This lid closes the battery pack of a toy quadcopter, latches it in the aircraft and lets one hand free it and pull it out, without tools. Heights count from the tray's rim, on which it is welded, and lengths forward from the front face of a fixed wall 1.2 mm thick, whose lower edge is 2.25 up: the rim is 28.0 wide from 57.1 ahead to 1.5 behind and narrows from there to 17.4 at 4.5 behind, the bay's ceiling is 1.3 up with a slot 13 wide from the tail to 17.6 ahead, and the cell's top is 1.2 down. The tray has a recess 16 wide behind 1.2 ahead, its floor 8.7 down, its front wall notched 13 wide and 1.0 down for the latch to dip into; sockets 8.5 right and 7.3 left at the front end, 4.4 and 7.5 wide in open notches of the tray's front wall, their tops 2.45 and 3.95 down, must be held down, and a charge lamp 3.9 right and 53.7 ahead must be seen; 200,000 a year.

The latch is a tongue of the lid itself, so the pack needs no spring. It is 12 wide and 1.4 thick, with its root 10.6 ahead of the wall. Its underside is 0.55 above the rim, so that it doesn't dip onto the cell when pressed.

The catch reaches 0.85 above the wall's lower edge. Freeing it strains the tongue's root about 1.5 %, which ABS bears. It stands 0.45 ahead of the wall, because it leans back while the tongue is bent and needs that play to rise.

A leg leads down to a tab, 2.1 above the recess's floor, with a lip for the pulling finger.

The plate is 0.95 thick and leaves 0.35 under the ceiling. Short ribs hold the sockets down, tabs close the notches above them, and a 1.2 hole shows the lamp. Ridges 0.3 high under the edge melt first and lead the ultrasonic weld to the tray. All this comes from one injection mould.

CAD program (FreeCAD, mm):

```python
"""Battery lid. x to the right, y forward, z up; the tray's rim is at z = 13.75, and the front face of the fixed wall at y = -32.1."""

import math
import FreeCAD as App
import Part
from FreeCAD import Vector

WALL, THIN = 1.0, 0.95
DRAFT, FINE_DRAFT, SHUT_DRAFT = 1.0, 0.6, 3.0  # the last where the halves of a mould shut on each other
INSIDE_R = 0.3
BELLY_Z = 3.0
DECK_Z = 16.0
BAY_TOP_Z = DECK_Z - THIN
NICHE_Y = -33.3
NICHE_WALL = 1.2
PACK_W, PACK_FRONT_Y, PACK_Z, LID_Z = 28.0, 25.0, BELLY_Z + WALL + 0.05, BAY_TOP_Z - THIN - 0.35
PACK_TAIL = [(PACK_W / 2, -33.6), (8.7, -36.6)]
WELD_RIDGE = (0.4, 0.3)
RECESS_W = 16
RECESS_Y = -30.9
LATCH_W, LATCH_T, LATCH_TOP_Z, LATCH_SLOT = 12, 1.4, DECK_Z - 0.3, 1.0
LATCH_PAD_Y, LATCH_ROOT_Y, LATCH_END_Y = -15.0, -21.5, NICHE_Y
CATCH_W, CATCH_L, CATCH_BITE, CATCH_PLAY = 8, 2.8, 0.85, 0.45  # the catch leans back while the tongue is bent, and needs that play to rise
CATCH_Y = NICHE_Y + NICHE_WALL + CATCH_PLAY
THUMB_Y, THUMB_T, THUMB_TRAVEL, THUMB_LIP = -38.3, 1.3, 2.1, (1.0, 0.9)
BAY_WALL = 1.2
POLE_X = 8.5
CONNECTOR_H = 4.0
CONNECTOR_NECK = 4.4
BOARD_T = 0.8
CHARGER_REAR_Y = 16.3
CHARGER_FRONT_Y = PACK_FRONT_Y - BAY_WALL
CHARGER_Z = 6.5
CHARGER_TOP_Z = CHARGER_Z + BOARD_T
USB_X = -7.3
USB = (7.5, 5.0, 2.5)
CHARGE_LAMP_AT, CHARGE_LAMP_D = (3.9, 21.6), 1.2


def lean(height, degrees=FINE_DRAFT):
    return height * math.tan(math.radians(degrees))


def mirrored(points):
    return [(-x, y) for x, y in reversed(points)]


def directions(points, i):
    """Unit vectors from a corner to the corners before and after it."""
    before = points[i - 1] - points[i]
    after = points[(i + 1) % len(points)] - points[i]
    return before.normalize(), after.normalize()


def outline(points, radii):
    """A closed wire through the points, each corner rounded by its radius, or sharp if that is 0."""
    corners = []
    for i, (point, radius) in enumerate(zip(points, radii)):
        u, v = directions(points, i)
        half = u.getAngle(v) / 2
        reach = radius / math.tan(half)
        middle = point + (u + v).normalize() * (radius / math.sin(half) - radius)
        corners.append((point + u * reach, middle, point + v * reach))
    edges = []
    for i, (first, middle, last) in enumerate(corners):
        edges.append(Part.LineSegment(corners[i - 1][2], first).toShape())
        if radii[i]:
            edges.append(Part.Arc(first, middle, last).toShape())
    return Part.Wire(edges)


def inset(points, distance):
    """The corners of a convex polygon, with its sides moved inwards."""
    moved = []
    for i, point in enumerate(points):
        u, v = directions(points, i)
        moved.append(point + (u + v) * (distance / math.sin(u.getAngle(v))))
    return moved


def oblong(x0, x1, y0, y1, z):
    (x0, x1), (y0, y1) = sorted((x0, x1)), sorted((y0, y1))
    return [Vector(x0, y0, z), Vector(x1, y0, z), Vector(x1, y1, z), Vector(x0, y1, z)]


def raised(points, height, radius=0):
    return Part.Face(outline(points, [radius] * len(points))).extrude(Vector(0, 0, height))


def drafted(points, height, draft=FINE_DRAFT, radius=0):
    """A level convex polygon raised by height (lowered, if negative); it narrows on the way."""
    distance = lean(abs(height), draft)
    far = [point + Vector(0, 0, height) for point in inset(points, distance)]
    far_radius = radius - distance if radius else 0
    return Part.makeLoft([outline(points, [radius] * len(points)), outline(far, [far_radius] * len(far))], True, True)


def flared(x0, x1, y0, y1, z, height, drafts):
    """An oblong raised by height (lowered, if negative); each of its four sides leans out by a draft of its own."""
    far = [side + math.copysign(1, side - opposite) * lean(abs(height), draft) for side, opposite, draft in zip((x0, x1, y0, y1), (x1, x0, y1, y0), drafts)]
    return Part.makeLoft([outline(oblong(x0, x1, y0, y1, z), [0] * 4), outline(oblong(*far, z + height), [0] * 4)], True, True)


def pack_plan(z):
    side = [(PACK_W / 2, PACK_FRONT_Y), *PACK_TAIL]
    return [Vector(x, y, z) for x, y in (side + mirrored(side))[::-1]]


CELL_Z = PACK_Z + WALL
THUMB_Z = CELL_Z + THUMB_TRAVEL
PORTS = [(POLE_X, CONNECTOR_NECK, CONNECTOR_H), (USB_X, USB[0], USB[2])]  # in the front wall: place, width, height


def weld_ridges():
    """Under the lid's edge. They lead the ultrasound and melt into the tray's rim, in which they are drawn."""
    x, (w, h) = PACK_W / 2 - WALL / 2, WELD_RIDGE
    seams = [((x, PACK_FRONT_Y - 1.5), (x, PACK_TAIL[0][1] + 1)), ((x - 0.8, PACK_TAIL[0][1]), (PACK_TAIL[1][0] + 0.5, PACK_TAIL[1][1] + 0.9)), ((RECESS_W / 2 + WALL / 2, PACK_TAIL[1][1] + 1.5), (RECESS_W / 2 + WALL / 2, RECESS_Y))]
    seams += [((-a[0], a[1]), (-b[0], b[1])) for a, b in seams] + [((USB_X + USB[0] / 2 + 0.5, PACK_FRONT_Y - WALL / 2), (POLE_X - CONNECTOR_NECK / 2 - 0.5, PACK_FRONT_Y - WALL / 2))]
    ridges = []
    for start, end in seams:
        foot = Vector(*start, LID_Z)
        way = Vector(*end, LID_Z) - foot
        across = Vector(-way.y, way.x, 0).normalize() * (w / 2)
        section = Part.makePolygon([foot - across, foot + across, foot - Vector(0, 0, h), foot - across])
        ridges.append(Part.Face(section).extrude(way))
    return ridges


top, under, leg_y = LID_Z + THIN, LATCH_TOP_Z - LATCH_T, LATCH_END_Y + THUMB_T

# a tongue above the lid's level, so that it doesn't dip onto the cell; a leg, and a tab with a lip to pull by
tab_z = THUMB_Z + THUMB_T
tongue = [(LATCH_PAD_Y, LID_Z), (LATCH_PAD_Y, top), (LATCH_ROOT_Y + 2, LATCH_TOP_Z), (LATCH_END_Y + 0.1, LATCH_TOP_Z), (LATCH_END_Y, tab_z),
          (THUMB_Y + THUMB_LIP[0] + 0.3, tab_z), (THUMB_Y + THUMB_LIP[0], tab_z + THUMB_LIP[1]), (THUMB_Y, tab_z + THUMB_LIP[1]), (THUMB_Y, THUMB_Z),
          (leg_y, THUMB_Z), (leg_y + 0.1, under), (LATCH_ROOT_Y - 1, under), (LATCH_ROOT_Y + 0.5, LID_Z)]
side = outline([Vector(-LATCH_W / 2, y, z) for y, z in tongue], [INSIDE_R if y < LATCH_ROOT_Y else 0 for y, z in tongue])
latch = Part.Face(side).extrude(Vector(LATCH_W, 0, 0))
latch = latch.common(drafted(oblong(-LATCH_W / 2, LATCH_W / 2, THUMB_Y - 1, LATCH_PAD_Y + 1, THUMB_Z), DECK_Z - THUMB_Z))
tip = DECK_Z + CATCH_BITE
catch = [(CATCH_Y, LATCH_TOP_Z), (CATCH_Y + CATCH_L, LATCH_TOP_Z), (CATCH_Y + 0.6, tip), (CATCH_Y, tip), (CATCH_Y, LATCH_TOP_Z)]
catch = Part.makePolygon([Vector(-CATCH_W / 2, y, z) for y, z in catch])
latch = latch.fuse(Part.Face(catch).extrude(Vector(CATCH_W, 0, 0)))

lid = drafted(pack_plan(LID_Z), THIN, DRAFT, 1.4)
lid = lid.cut(raised(oblong(-RECESS_W / 2, RECESS_W / 2, THUMB_Y, RECESS_Y, LID_Z), THIN, 0.5))
lid = lid.cut(raised(oblong(-LATCH_W / 2 - LATCH_SLOT, LATCH_W / 2 + LATCH_SLOT, THUMB_Y, LATCH_ROOT_Y, LID_Z), THIN, LATCH_SLOT / 2))
lid = lid.fuse(latch).removeSplitter()

# lips that find the tray's walls; tabs that close the sockets' notches, and ribs that hold the sockets down
fittings = []
x = PACK_W / 2 - WALL - 0.05
for way in (1, -1):
    for y0, y1 in ((CHARGER_REAR_Y + 1, CHARGER_FRONT_Y - 1), (PACK_TAIL[0][1] + 1, RECESS_Y + 1.5)):
        fittings.append(drafted(oblong(way * (x - WALL), way * x, y0, y1, LID_Z), -WALL, 5))
for x, w, h in PORTS:
    drop, half = CHARGER_TOP_Z + h + 0.05 - LID_Z, w / 2 + lean(LID_Z - CHARGER_TOP_Z, SHUT_DRAFT)
    fittings.append(flared(x - half, x + half, PACK_FRONT_Y - WALL - 0.1, PACK_FRONT_Y - 0.05, LID_Z, drop, (-SHUT_DRAFT, -SHUT_DRAFT, -FINE_DRAFT, -FINE_DRAFT)))
    fittings.append(drafted(oblong(x - WALL / 2, x + WALL / 2, PACK_FRONT_Y - USB[1] + 0.5, PACK_FRONT_Y - 0.5, LID_Z), drop))
lid = lid.multiFuse(fittings)
lid = lid.cut(Part.makeCylinder(CHARGE_LAMP_D / 2, THIN, Vector(*CHARGE_LAMP_AT, LID_Z)))
lid = lid.multiFuse(weld_ridges()).removeSplitter()

result = lid
Part.show(result)
```
